Each arm of a scissor table turns on a 16 mm pin that is carried by a block on the frame's end tube. The pin's axis lies 23 mm from the tube's face and 12 mm below the middle of that 60 mm high face; it runs in a lined bush, 18 mm outside and 20 mm long. The arm's two side walls straddle the block, 24 mm apart inside, with a 1.5 mm shim between. The arm swings from 13° to 56° above horizontal, and at its steepest its top wall comes within 20 mm of the tube's face, 28 mm above the pin. The pin pulls away from the tube and upward with up to 7.5 kN. 4,000 a year are needed.

The bush's length sets the thickness, so the block is cut from 20 mm S355 plate by laser, with the bore reamed to 18 mm afterwards. Between the arm's walls, block and shim leave 2.5 mm of play.

Round the pin the outline keeps 7 mm of steel. The section through the bore is 14 x 20 mm, so 7.5 kN gives about 27 MPa. The weld to the tube deserves more care, since the load tries to peel the block off. Its foot is therefore 48 mm high where the eye is 32 mm.

The extra height goes upward as a shoulder only 14 mm deep, which stays about 6 mm clear of the arm's top wall at 56°.

The bore is finished before welding, and a short pin in the jig keeps it in line.

The part in CadQuery (millimetres):

```python
"""Hinge block."""

import cadquery as cq

RAIL_L = 1030
HINGE_X = -492
BUSH_D = 18
BUSH_L = 20

back, eye, shoulder = -RAIL_L / 2 - HINGE_X, 16, (-9, 32)

result = (
    cq.Workplane("XY")
    .polyline([(back, -eye), (eye, -eye), (eye, eye), (shoulder[0], eye), shoulder, (back, shoulder[1])])
    .close()
    .extrude(BUSH_L)
    .edges("|Z and >X").fillet(15)
    .edges("|Z").filter(lambda e: abs(e.Center().x - shoulder[0]) < 0.01).fillet(4)
    .faces(">Z").workplane(origin=(0, 0, 0)).hole(BUSH_D)
)
```
